Toe half of a toy robot's boot: a heavy, armoured look, hollow, and open underneath. Datum: the seam with the heel half, measured forwards; x from the figure's centre, z from the ground, mm. The other boot mirrors it, so stay outside x 1.

The heel half sends two tubes forwards, 6.5 across, ending 9.5 ahead at (14.7, 13.8) and 20 ahead at (14.7, 5.4). Each has a socket 4.3 across and 1.6 deep, and a 2 × 6 screw from behind. On the upper tube sits the leg's lug, 9 across, front face 9.7 ahead; in front of the lower tube stands the sole's lug, 2 thick, with a hole 4.3 across in line with the tube. Both must be clamped. The leg itself, 7.6 wide about x 13.1, comes down through the top and reaches 12.4 ahead. The sole, 1.6 thick, carries the figure; a bar 7.6 long, ending 0.2 ahead of the seam, joins it to the other boot. A child may pull the boot with 70 N. 100,000 a year, and as many mirrored.

Two screws have to hold shell, leg and sole together, so the bosses do the clamping. Each is a 4 mm post that enters its tube's socket by 1.4 mm. Fins across it end 9.7 and 22 mm ahead of the seam, where they press the leg's lug and the sole's lug back. The posts stop 0.2 mm short of the sockets' floors, so the screw's force reaches the lugs first.

I mould it in ABS, 1.5 mm thick, 2.2 mm at the shin guard and 0.9 mm in the toe's recess, drawn forwards from the seam. That direction allows the armoured look without slides: a shin guard whose lip overhangs the toe cap, discs at the ankles, and a recess and dimples facing forwards.

The lower rim stands 0.3 mm off the ground at the seam and rises forwards with the draft, so the figure stands on its sole and cannot rock on an edge. A notch, 8 mm long and 1.9 mm high, is open to the seam and slides over the bar. A slot in the top, 8 mm wide, lets the leg in.

The part in build123d (millimetres):

```python
"""Left boot front. The seam lies at y = 0, and forwards is -y."""

import math
from functools import cache
from build123d import *

WALL = 1.5
DRAFT, ROUND_DRAFT = 0.6, 0.9
PLAY = 0.1
LEAD, TIP = 0.4, 0.3  # lead-ins: the funnel of a hole and the chamfer of a peg
PILOT_D = 1.6
BOSS_D = 4
SPIGOT, SHORT = 1.6, 0.2  # a spigot stops that much short where its screw clamps a third piece
FIN = 1.3
BODY_SEAM = 1.5
HIP_X = 13.1
THIGH_W = 7.6
THIGH_BOTTOM = 18.2
THIGH_DEPTH = (10.4, 6)
BOOT_SEAM = 3.5
FOOT_FRONT = [(0, 1.3, 30.5, 9.9, 3.6), (4, 1.5, 30.3, 9.8, 3.45), (9, 1.75, 30.05, 9.65, 3.2), (15, 2.1, 29.6, 9.4, 2.6), (21, 2.9, 28, 8.8, 2), (25.5, 4.9, 25, 7.2, 1.8), (28, 7.6, 22, 4.4, 1.6)]
FOOT_REAR = [FOOT_FRONT[0], (4, 1.6, 29.8, 9.7, 3.5), (8, 2.8, 28.2, 9.3, 3.3), (11.5, 5.3, 25.7, 8.3, 3), (16, 9.5, 22, 5.5, 2.6)]
SHIN_FRONT = [(0, 5.2, 25.6, 20.6), (3, 5.35, 25.4, 20.45), (7, 5.6, 25, 20.2), (11, 5.9, 24.3, 19.7), (14.7, 6.3, 23.5, 18.4), (17.4, 6.6, 22.9, 16.3), (20.4, 6.9, 22.1, 12.4)]
SHIN_REAR = [SHIN_FRONT[0], (3.5, 5.5, 25.1, 20), (6.3, 6.1, 24.3, 18.8), (8.7, 7, 23.3, 16.4), (10.4, 7.8, 22.4, 13)]
SHIN_WAIST, SHIN_STEP = 11, 0.7
GUARD_LIP, GUARD_UNDERCUT = (19.6, 13.5), 42  # depth and height of the shin guard's lip, and how far the face under it leans back
SHIN_DIMPLES, SHIN_DIMPLE_D = [(9.1, 15.2), (19.8, 15.2)], 1.7
TOE_X, TOE_W, TOE_FLANK = 14.7, 11.2, 1.8
TOE = [(30.4, -1), (30.2, 3), (28.9, 6.6), (25.8, 9.3), (21.2, 11), (10, 11.9)]  # depth, height
TOE_RECESS = (7.4, 2.7, 6)  # width, bottom, top
ANKLES = [((25.3, 11.4), 22, 8.6, 3.6), ((5.4, 11.3), 170, 7.8, 2.7)]  # centre, direction, radius, rise
SHIN_SCREW, TOE_SCREW = (TOE_X, 13.8, -9.5, -16.6), (TOE_X, 5.4, -20, -27)  # x, z, end of the tube, floor of the pilot
BOOT_RIM = 0.3
SOLE_T, BAR_W = 1.6, 7.6
LUG_T, THIGH_LUG_D = 2, 9


def front_plane(y=0):
    return Plane((0, y, 0), x_dir=(1, 0, 0), z_dir=(0, -1, 0))


def outline(points, radius=0, grow=0):
    with BuildSketch() as sketch:
        turn = sum(a[0] * b[1] - a[1] * b[0] for a, b in zip(points, [*points[1:], points[0]]))
        Polygon(*(points if turn > 0 else points[::-1]), align=None)
        if grow:
            offset(amount=grow, kind=Kind.INTERSECTION)
        if radius:
            fillet(sketch.vertices(), radius)
    return sketch.face()


def rect(x0, x1, z0, z1, radius=0):
    return outline([(x0, z0), (x1, z0), (x1, z1), (x0, z1)], radius)


def tapered(face, height, draft):
    solid = Solid.extrude(face, (0, 0, height))
    return solid.draft(solid.faces().sort_by(Axis.Z)[1:-1], Plane.XY, draft) if draft else solid


def drawn(face, y0, y1, draft=DRAFT):
    """An outline (x, z) at y0, drawn along y to y1 and narrowing by the draft."""
    solid = tapered(face, abs(y1 - y0), draft)
    return front_plane(y0) * (solid if y1 < y0 else solid.mirror(Plane.XY))


def cone(start, end, d, draft, lead=0):
    """A round of diameter d at its start, which widens towards its end by the draft (or narrows, if that is negative).
    Its start may have a lead-in: positive for the funnel of a hole, negative for the chamfer of a peg."""
    way, slope = Vector(end) - Vector(start), math.tan(math.radians(draft))
    plane, far = Plane(start, z_dir=way), d / 2 + way.length * slope
    if lead:
        return plane * turned([(0, 0), (d / 2 + lead, 0), (d / 2 + abs(lead) * slope, abs(lead)), (far, way.length), (0, way.length)]).solid()
    return Solid.make_cone(d / 2, far, way.length, plane) if draft else Solid.make_cylinder(d / 2, way.length, plane)


def rod(x, z, d, y0, y1, draft=ROUND_DRAFT, lead=0):
    return cone((x, y0, z), (x, y1, z), d, draft, lead)


def boss(x, z, tip, root):
    return rod(x, z, BOSS_D, tip, root, lead=-TIP)


def pilot(x, z, mouth, floor, d=PILOT_D):
    """It runs on to the boss's root, so that no thick lump is left to sink."""
    return rod(x, z, d + 0.06, mouth, floor, -DRAFT, LEAD / 2)


def fins(x, z, reach, root, shoulder, *turns):
    """Fins across a boss, whose ends are a shoulder."""
    return [drawn(Pos(x, z) * Rot(0, 0, turn) * rect(-reach, reach, -FIN / 2, FIN / 2), root, shoulder) for turn in turns]


def block(x0, x1, y0, y1, z0, z1):
    return Solid.make_box(abs(x1 - x0), abs(y1 - y0), abs(z1 - z0), Plane((min(x0, x1), min(y0, y1), min(z0, z1))))


def other_hand(piece):
    with BuildPart() as twin:
        add(piece)
        mirror(about=Plane.YZ, mode=Mode.REPLACE)
    return twin.part


def common(shape, *others):
    with BuildPart() as result:
        add(shape)
        for other in others:
            add(other, mode=Mode.INTERSECT)
    return result.part


def less(shape, *others):
    with BuildPart() as result:
        add(shape)
        add(others, mode=Mode.SUBTRACT)
    return result.part


def inset_curve(points, inset):
    """Points of a curve, moved to its left."""
    spline = Edge.make_spline([Vector(p) for p in points])
    ways = [spline.tangent_at(Vector(p)) for p in points]
    return [(x - inset * way.Y, y + inset * way.X) for (x, y), way in zip(points, ways)]


def lofted(sections, ruled=False):
    with BuildPart() as body:
        loft(sections, ruled=ruled)
    return body.part


def turned(points, axis=Axis.Z):
    """An outline in the plane XZ, revolved."""
    with BuildPart() as body:
        revolve(Plane.XZ * outline(points), axis)
    return body.part


def inset_rows(rows, inset):
    """Rows of a boot, that much further in and ending that much sooner."""
    inner, outer, top = (inset_curve([(row[0], row[k]) for row in rows], way * inset) for k, way in ((1, 1), (2, -1), (3, -1)))
    end = rows[-1][0] - inset

    def at(curve, d):
        (d0, v0), (d1, v1) = next(((a, b) for a, b in zip(curve, curve[1:]) if b[0] >= d), curve[-2:])
        return v0 + (v1 - v0) * (d - d0) / (d1 - d0)

    depths = [-1] + [row[0] * end / rows[-1][0] for row in rows[1:]]
    return [(d, at(inner, d), at(outer, d), at(top, d), *row[4:]) for d, row in zip(depths, rows)]


def foot(rows, inset):
    """A low vault on an upright band."""
    sections = []
    for d, x0, x1, top, band in inset_rows(rows, inset):
        band -= 0.3 * inset
        with BuildSketch(front_plane(-d)) as section:
            with BuildLine():
                Polyline((x0, band), (x0, -3), (x1, -3), (x1, band))
                ThreePointArc((x1, band), ((x0 + x1) / 2, top), (x0, band))
            make_face()
        sections.append(section.sketch.face())
    return lofted(sections)


def under_guard(inset):
    """What is cut away beneath the shin guard's lip, so that it overhangs the toe cap."""
    (depth, height), lean = GUARD_LIP, math.radians(GUARD_UNDERCUT)
    plane = Plane((-10, -depth, height), x_dir=(1, 0, 0), z_dir=(0, -math.cos(lean), -math.sin(lean))).offset(-inset)
    return plane * block(0, 50, -30, 10, 0, 20)


def shin(rows, inset):
    sections = []
    for d, x0, x1, top in inset_rows(rows, inset):
        heights = (3, (3 + top) / 2, top)
        inner = [(x0 + 0.14 * (z - SHIN_WAIST) + 0.013 * (z - SHIN_WAIST) ** 2, z) for z in heights]
        outer = [(x1 - 0.25 * (z - SHIN_WAIST) - 0.017 * (z - SHIN_WAIST) ** 2, z) for z in heights]
        with BuildSketch(front_plane(-d)) as section:
            with BuildLine():
                Line(inner[0], outer[0])
                ThreePointArc(*outer)
                Line(outer[-1], inner[-1])
                ThreePointArc(*inner[::-1])
            make_face()
            fillet(section.vertices().group_by(Axis.Y)[-1], 1)
        sections.append(section.sketch.face())
    return lofted(sections)


def toe_cap(inset):
    sections = []
    for way, reach, drop in ((-1, TOE_FLANK, 2.2), (-1, 0, 0), (1, 0, 0), (1, TOE_FLANK, 2.2)):
        half = TOE_W / 2 + reach - inset * (1 if reach else 0.4)
        points = [(TOE_X + way * (half + 0.03 * (TOE[2][0] - d)), -d, z) for d, z in inset_curve(TOE, inset + drop)]
        heel = (*points[-1][:2], points[0][2])
        sections.append(Face(Wire([Edge.make_spline([Vector(p) for p in points]), Edge.make_line(points[-1], heel), Edge.make_line(heel, points[0])])))
    return lofted(sections, ruled=True)


def ankle(centre, direction, radius, rise, inset):
    plane = Plane((centre[0], 0, centre[1]), x_dir=(0, 1, 0), z_dir=(math.cos(math.radians(direction)), 0, math.sin(math.radians(direction))))
    radius, rise = radius - inset, rise - inset
    with BuildPart() as boss:
        with BuildSketch(Plane.XZ) as section:
            with BuildLine():
                Spline((0, rise), (0.7 * radius, 0.7 * rise), (radius, -0.4), tangents=((1, 0), (0, -1)))
                Polyline((radius, -0.4), (radius - 0.6, -5.5), (0, -5.5), (0, rise))
            make_face()
        revolve(axis=Axis.Z)
    return plane * boss.part


@cache
def boot_room(front, inset):
    with BuildPart() as room:
        add(foot(FOOT_FRONT if front else FOOT_REAR, inset))
        add(less(shin(SHIN_FRONT, inset + SHIN_STEP), under_guard(inset)) if front else shin(SHIN_REAR, inset + SHIN_STEP))
        add([ankle(*row, inset) for row in ANKLES])
        if front:
            add(toe_cap(inset))
    return room.part


def boot_limits():
    """Seam and lower rim; the rim rises by the draft, and the boot stands on its sole."""
    return drawn(rect(-5, 40, BOOT_RIM, 50), 0, -34)


def bar_notch():
    """Open to the seam, so that the sole slides in."""
    return drawn(rect(-1, 5, -1, SOLE_T + 0.3), 1, -BAR_W - 0.4)


def thigh_slot(front):
    reach = THIGH_DEPTH[0] + BOOT_SEAM - BODY_SEAM if front else THIGH_DEPTH[1] + BODY_SEAM - BOOT_SEAM
    return drawn(rect(HIP_X - THIGH_W / 2 - 0.2, HIP_X + THIGH_W / 2 + 0.2, THIGH_BOTTOM - WALL, 26), 1, -reach - PLAY, 0.8)


def boot_half(front):
    rows = SHIN_FRONT if front else SHIN_REAR
    with BuildPart() as boot:
        add(boot_room(front, 0))
        add(less(common(shin(rows, 0), drawn(rect(-5, 40, SHIN_WAIST - 0.8, 40), 1, -24, 4)), under_guard(0)))
        if front:
            width, bottom, top = TOE_RECESS
            recess = outline([(TOE_X - width / 2 + 0.5, bottom), (TOE_X + width / 2 - 0.5, bottom), (TOE_X + width / 2, top), (TOE_X - width / 2, top)], 0.8)
            add(less(drawn(recess, -32, -24, 1), toe_cap(0.6)), mode=Mode.SUBTRACT)
            add([less(rod(x, z, SHIN_DIMPLE_D, -22, -14, -1), shin(rows, 0.6)) for x, z in SHIN_DIMPLES], mode=Mode.SUBTRACT)
        add(boot_limits(), mode=Mode.INTERSECT)
        add(boot_room(front, WALL), mode=Mode.SUBTRACT)
        add([thigh_slot(front), *([bar_notch()] if front else [])], mode=Mode.SUBTRACT)
    return boot.part


@cache
def make_boot_front(hand=1):
    if hand < 0:
        return other_hand(make_boot_front())
    inside = boot_room(True, 2 * WALL / 3)
    with BuildPart() as boot:
        add(boot_half(True))
        # Short bosses, cored to their roots; their fins clamp the thigh's lug and the sole's
        for (x, z, end, floor), shoulder in ((SHIN_SCREW, SHORT), (TOE_SCREW, LUG_T)):
            tip = end + SPIGOT - SHORT
            add([common(shape, inside) for shape in (boss(x, z, tip, -33), *fins(x, z, THIGH_LUG_D / 2, -33, end - shoulder, 0))])
            add(pilot(x, z, tip, floor), mode=Mode.SUBTRACT)
    return boot.part


result = make_boot_front()
```
